A knurled wheel presses a pattern into the seam of passing bags. It spins on a ball bearing, and this part hangs that bearing from a sprung carrier.

- Datum: the bearing's mid-plane. The bearing is a 6201 (12 x 32 x 10, inner ring 18.4 across) with its axis upright.
- The carrier is a level plate, 3 mm thick, with its underside 32 mm above the datum. It has a 5.5 mm hole on the axis. Right above it lies a 5 mm plate with a 12 mm wide slot.
- The spring presses the wheel sideways with up to 75 N.
- Wheel and bearing must come off downwards for cleaning, with the carrier left in place.
- One per machine, 1,500 machines a year.

The carrier's hole and the 12 mm slot suit one M5 button-head screw from above, so the part is a plain hanging post with a thread in its top. It is turned from free-cutting steel and blackened.

The upper 27 mm are 16 mm in diameter. That gives a broad face against the carrier, where 75 N x 32 mm = 2.4 N m tries to tip it, and a shoulder that meets the bearing's inner ring without reaching past its 18.4 mm edge.

Below the shoulder is a 12 mm journal, 10 mm long like the bearing. Then comes a groove, 11.5 mm in diameter and 1.1 wide, for a standard circlip. Taking that off frees bearing and wheel downwards. A 0.4 mm chamfer at the foot starts the bearing.

The M5 thread is 12 mm deep and its core hole 2.4 mm deeper, so that the tap has room to run out.

CAD program (CadQuery, mm):

```python
"""Embossing post."""

import cadquery as cq

PITCH = {3: 0.5, 4: 0.7, 5: 0.8, 6: 1, 8: 1.25}  # ISO coarse threads
BEARINGS = {6201: (12, 32, 10, 18.4), 6001: (12, 28, 8, 17.1), 6900: (10, 22, 6, 13.8), 6804: (20, 32, 7, 23.8)}  # bore, outside, width, inner ring
CIRCLIPS = {10: (9.6, 1, 3.3, 1.8, 1.5, 3, 2.4), 12: (11.5, 1, 3.3, 1.8, 1.7, 3.4, 3.3), 20: (19, 1.2, 4, 2.6, 2, 4, 3.6)}  # DIN 471: groove, thickness, lug, back, hole, lug width, gap
THICK = 3
FLOOR = 390
PLATE_T = 5
CEILING = FLOOR - PLATE_T
SEAL_Z = 350


def tap(body, d, depth):
    """Blind thread, with its core hole three pitches deeper."""
    body = body.faces(">Z").workplane().hole(d, depth)
    return body.faces(">Z").workplane().hole(d - PITCH[d], depth + 3 * PITCH[d])


def turned(*outline):
    """Solid of revolution about z from (radius, z) corners."""
    return cq.Workplane("XZ").polyline(outline).close().revolve(360, (0, 0, 0), (0, 1, 0))


def journal(d, top, length):
    """Corners of a bearing journal that runs down from top, with a circlip groove after length."""
    groove, t = CIRCLIPS[d][:2]
    r, low = d / 2, top - length
    return [(r - 0.4, low - t - 2.1), (r, low - t - 1.7), (r, low - t - 0.1), (groove / 2, low - t - 0.1), (groove / 2, low), (r, low), (r, top)]


POST_THREAD = 12
bearing = 6201
d = 16
top = CEILING - THICK - SEAL_Z

bore, _, w, _ = BEARINGS[bearing]
stem = journal(bore, w / 2, w)
piece = turned((0, stem[0][1]), *stem, (d / 2, w / 2), (d / 2, top), (0, top))

result = tap(piece, 5, POST_THREAD)
```
